We need the last piece of a saxophone's bell, from the throat to the rim.

- Datum: the throat's end, square to the bell's axis. The throat is brass, 0.8 mm thick, 82 mm in outside diameter there, and opens at 26 degrees to the axis. The two are welded edge to edge, and the bore must run on smoothly.
- A 2.5 mm wire hoop will be soldered behind the rim to stiffen it. Over that wire the rim may measure at most 140 mm, to fit a case.
- The instrument rests in a padded fork that touches the flare's outside just under the rim, with up to 28 N.
- The inside is seen and stays brass-coloured; the outside is painted.
- Expected need: 3,000 a year.

The piece is round, thin and curved one way, which is what spinning does well. A disc of brass C260 is spun over a mandrel, so 3,000 a year need no press tool. The wall is 0.8 mm, as on the throat, so the weld joins equal edges.

The outline is a single arc. It starts at the throat's own 26 degrees, so the bore has no kink, and turns out to 76 degrees. With an outside radius of 32 mm the rim grows by 32 × (cos 26° − cos 76°) = 21 mm on the radius, from 41 to 62 mm. That makes 124 mm across the sheet and 126.6 mm over the wire, inside the 140 mm allowed.

The steep end gives the fork a shoulder to catch and the wire a place to lie behind. The whole flare is under 18 mm high, a shallow shape to spin.

The model, in OpenSCAD:

```openscad
// Flare.

$fn = 240;

WALL = 0.8;
THROAT_R = 41;
THROAT_SLOPE = 26;
FLARE_BEND = 32;
FLARE_SLOPE = 76;
ARC_STEPS = 32;

// Radius and height on the flare's outside; out is measured away from the bore.
function flare_point(slope, out = 0) = [
    THROAT_R + FLARE_BEND * cos(THROAT_SLOPE) - (FLARE_BEND - out) * cos(slope),
    (FLARE_BEND - out) * sin(slope) - FLARE_BEND * sin(THROAT_SLOPE)
];

// Points along the flare from one slope to another.
function flare_arc(from, to, out = 0) = [
    for (i = [0 : ARC_STEPS]) flare_point(from + (to - from) * i / ARC_STEPS, out)
];

// slope at which the bore side of the wall meets the flat foot at z = 0
bore_slope = asin(FLARE_BEND * sin(THROAT_SLOPE) / (FLARE_BEND + WALL));

rotate_extrude()
    polygon(concat(
        flare_arc(THROAT_SLOPE, FLARE_SLOPE),
        flare_arc(FLARE_SLOPE, bore_slope, -WALL)
    ));
```
